- Lines the hollow shaft of a robot's joint drive. Wires pass through it, and it carries the code disc that reports the output's angle.
- Positions are measured back from the output face, all on one axis.
- Front: the output carrier has an 8.99 mm bore from a shoulder at 8 mm to 17.3 mm. The tube turns with it.
- Rear: a ball bearing of 9 mm bore at 60.5 to 63.5 mm, then the disc's hub, 9.06 mm bore, ending at 65.9 mm.
- Between them, gears with 9.4 mm bores turn up to 25 times as fast.
- At the tightest joint, two wire bundles of 3.8 mm lie side by side inside and twist 160° each way.
- A ring magnet read by a sensor turns round the rear end.
- Loads: only the disc and the wires' drag.
- 2,800 a year.

Two 3.8 mm bundles side by side need 7.6 mm, so the bore is 8 mm. The bearing fixes the outside at 9 mm, which leaves a wall of 0.5 mm.

Stainless 304 is stiff enough at that wall, doesn't rust and is barely magnetic, so it leaves the ring magnet's field alone. The piece is sawn from tube to 57.9 mm and ground to 9.005 mm over its whole length. That gives 0.015 mm of interference in the carrier and a light 0.005 mm in the bearing. It also leaves 0.2 mm all round to the fast gears.

There are no steps, threads or flanges: the carrier's shoulder sets its place, and the disc's hub ends flush with it. Tumbling takes the burrs off both ends, where they would cut the insulation.

CAD program (build123d, mm):

```python
"""Large cable tube. It turns with the output, shields the wires from the rotor and carries the output's code disc.
It is ground, pressed into the carrier, and runs in a ball bearing next to the disc."""

from collections import namedtuple
from build123d import *

def two(**sizes):
    """Two sets of sizes with the same names."""
    return [namedtuple("Sizes", sizes)(*column) for column in zip(*sizes.values())]


RING_FIT = 0.01
LEAD_IN = 0.3
LARGE, SMALL = two(
    name=("Large", "Small"), outside=(82, 60), head=(82, 60), face=(-5, -4.5), land=(-66, -58), drop=(0, 0),  # land: the rear cap's outer face
    bolt=(4, 3), bolts=(12, 6), bolt_circle=(74.5, 53.5), pilot=(62, 42), lock_thread=(67, 47),
    flange=(56, 36), screw=(5, 4), screw_circle=(39, 23), screw_start=(0, 90), web=(5, 4), mouth=(20, 14),
    dowel=(4, 3), dowel_circle=(46, 29), dowel_angles=((210, 330), (0, 180)),
    roller=((50, 66, 8), (30, 46, 8)), roller_top=(-9.5, -8.5), shoulder=(61, 41),  # the 30 mm bore is made to order
    gear_module=(0.9, 0.7), ring=(76, 55), ring_top=(-20, -18.5), ring_pins=(4, 2), ring_pin=(6, 4), planet_angles=((30, 150, 270), (60, 180, 300)),
    cage=(59, 39.5), cage_circle=(36, 22), cage_screw=((5, 10), (4, 8)), stud=(6, 4), planet_pin=(8, 5),
    second_stage=((-29.5, -21), (-25.5, -19.5)), first_stage=((-36.2, -33.2), (-32, -29.2)),
    shield=(-36.5, -32.4), ball=((15, 24, 5), (12, 21, 5)), sun_sleeve=(12, 9.5), tube=(9, 7), tube_ball=((9, 14, 3), (7, 11, 3)),
    stator=(78, 56), air_gap=(60, 40), rotor_bore=(50, 34), stack=((-59.5, -40.5), (-51.5, -36.5)),
    driver=(72, 55), driver_screws=(((64, 30), (64, 150), (56, 237), (56, 303)), ((49, 70), (49, 210), (49, 330))), socket_mouth=(10.5, 4.5),
    pin_circle=(66, 50), phase_angles=((204, 270, 336), (241, 270, 299)), phase_pin=(2, 1.3), pin_hole=(6, 4.8),
    rated=(45, 16), peak=(145, 50), rpm=(256, 336),
)
TUBE_WALL = 0.5
TUBE_TOP = -8
THERMAL_PAD = 0.5


def outline(points, plane=Plane.XY, radius=0):
    """A polygon on the plane, facing as the plane does, with rounded corners."""
    turn = sum(a[0] * b[1] - a[1] * b[0] for a, b in zip(points, [*points[1:], points[0]]))
    face = Face(Wire.make_polygon(points if turn > 0 else points[::-1]))
    return plane * (face.fillet_2d(radius, face.vertices()) if radius else face)


def lathe_profile(outside, inside=(), lead_in=LEAD_IN):
    """The half section (r, z) of a round piece. Both lists hold (diameter, z) from the top down; outer corners are chamfered."""
    ring = [Vector(d / 2, z) for d, z in (*outside, *reversed(inside or [(0, outside[0][1]), (0, outside[-1][1])]))]
    points = []
    for before, corner, after in zip(ring[-1:] + ring, ring, ring[1:] + ring[:1]):
        a, b = corner - before, after - corner
        sharp = corner.X > 0 and a.normalized().cross(b.normalized()).Z < -0.95 and min(a.length, b.length) > 2.4 * lead_in
        points += [corner - a.normalized() * lead_in, corner + b.normalized() * lead_in] if sharp and lead_in else [corner]
    return [(p.X, p.Y) for p in points]


def steps(top, *lengths):
    """(diameter, z) corners of a stepped shaft or bore; each step is its diameter and the z where it ends."""
    starts = [top, *(z for _, z in lengths)]
    return [corner for (d, z), start in zip(lengths, starts) for corner in ((d, start), (d, z))]


def half_section(profile):
    return outline(profile, Plane.XZ)


def ring_section(bore, outside, z0, z1, lead_in=LEAD_IN):
    return half_section(lathe_profile(steps(z1, (outside, z0)), steps(z1, (bore, z0)), lead_in))


def board_seat(m):
    return m.land - THERMAL_PAD


def tube_ends(m):
    return board_seat(m) + 0.6, TUBE_TOP


m = LARGE

with BuildPart() as tube:
    revolve(ring_section(m.tube - 2 * TUBE_WALL, m.tube + RING_FIT / 2, *tube_ends(m), 0), Axis.Z)

result = tube.part
```
